If the controller fails, a robot's elbow can run past its travel at 140°/s with a full load. A lug on one link then has to be caught inside an arc groove in the other. Your part does the catching, one at each end of the groove; 400 a year.

From the elbow axis the groove reaches from 40.5 to 58 mm radius. It is 12.5 mm deep with 3.2 mm end corners. The plate that carries the lug turns 0.5 mm above the groove's face. The lug fills almost the whole section. At the limit of normal travel it stops 15.2 mm short of the groove's end, measured on the middle radius of 49.25 mm, and must not yet touch your part.

The blow is estimated at 8.5 J, of which the drive and links take up 0.4 J as they wind up. The joint may overrun by 4.5° at most. The part must stay put when the lug is elsewhere, and cannot be reached without taking the elbow apart.

An overrun of 4.5° is only 3.9 mm on the middle radius, so the buffer must be short and stiff. It is a curved block of polyurethane, 15 mm long, which leaves the lug 0.2 mm of air in normal use.

Rubber-like material hardly changes its volume, so it needs somewhere to go. The body is 13 mm wide in a 17.5 mm groove, which leaves 2.25 mm on each flank. That space and the 1 mm above the block are filled after about 3.2 mm of stroke, or 3.7°, and then the buffer turns nearly solid.

I estimate 8.2 J by that point with 75 Shore D, against the 8.1 J that is left. 60 Shore D is about 1.6 times softer and would take only some 5 J. The margin is thin, so a crash test must confirm it.

The foot is 0.4 mm wider than the groove and is pressed into its end, with no screw for the lug to strike. At 12 mm thick the block stays 0.5 mm below the face. It is milled from plate, and the same piece turned over fits the other end.

CAD program (build123d, mm):

```python
"""Elbow buffer."""

import math
from collections import namedtuple
from build123d import *

BUFFER_PRELOAD = 0.4
Stop = namedtuple("Stop", "radii depth lug_at lug_length buffer_w buffer_length")
STOPS = {2: Stop((48.5, 68.5), 20, 270, 44, 16, 20), 3: Stop((40.5, 58), 12.5, 180, 11, 13, 15), 4: Stop((45, 52.5), 9, 270, 25, 6, 24)}
STOP_CORNER = 3.2
STOP_PLAY = 0.5
BUFFER_FOOT = 8


def stop_angle(axis, length):
    """The angle that a length takes up along the middle of a stop's groove."""
    return math.degrees(2 * length / sum(STOPS[axis].radii))


def arc_slot(r, width, start, end):
    with BuildSketch() as sketch:
        SlotArc(Edge.make_circle(r, start_angle=start, end_angle=end), width)
    return sketch.sketch


def sector(radii, start, end, corner=0.0):
    """The part of a ring between two angles."""
    with BuildSketch() as sketch:
        with BuildLine():
            inner = CenterArc((0, 0), radii[0], start, end - start)
            outer = CenterArc((0, 0), radii[1], start, end - start)
            Line(inner @ 0, outer @ 0)
            Line(inner @ 1, outer @ 1)
        make_face()
        if corner:
            fillet(sketch.vertices(), corner)
    return sketch.sketch


def narrowed(radii, by):
    return radii[0] + by, radii[1] - by


axis = 3

stop = STOPS[axis]
span, foot, middle = stop_angle(axis, stop.buffer_length), stop_angle(axis, BUFFER_FOOT), sum(stop.radii) / 2
with BuildPart() as buffer:
    with BuildSketch():
        add(sector(narrowed(stop.radii, -BUFFER_PRELOAD / 2), 0, 2 * span, STOP_CORNER))
        add(sector(narrowed(stop.radii, -1), span, 3 * span), mode=Mode.SUBTRACT)
        for side in (1, -1):
            add(arc_slot(middle + side * (stop.buffer_w / 2 + STOP_CORNER), 2 * STOP_CORNER, foot, 2 * span), mode=Mode.SUBTRACT)
    extrude(amount=(stop.depth - STOP_PLAY) / 2, both=True)

result = buffer.part
```
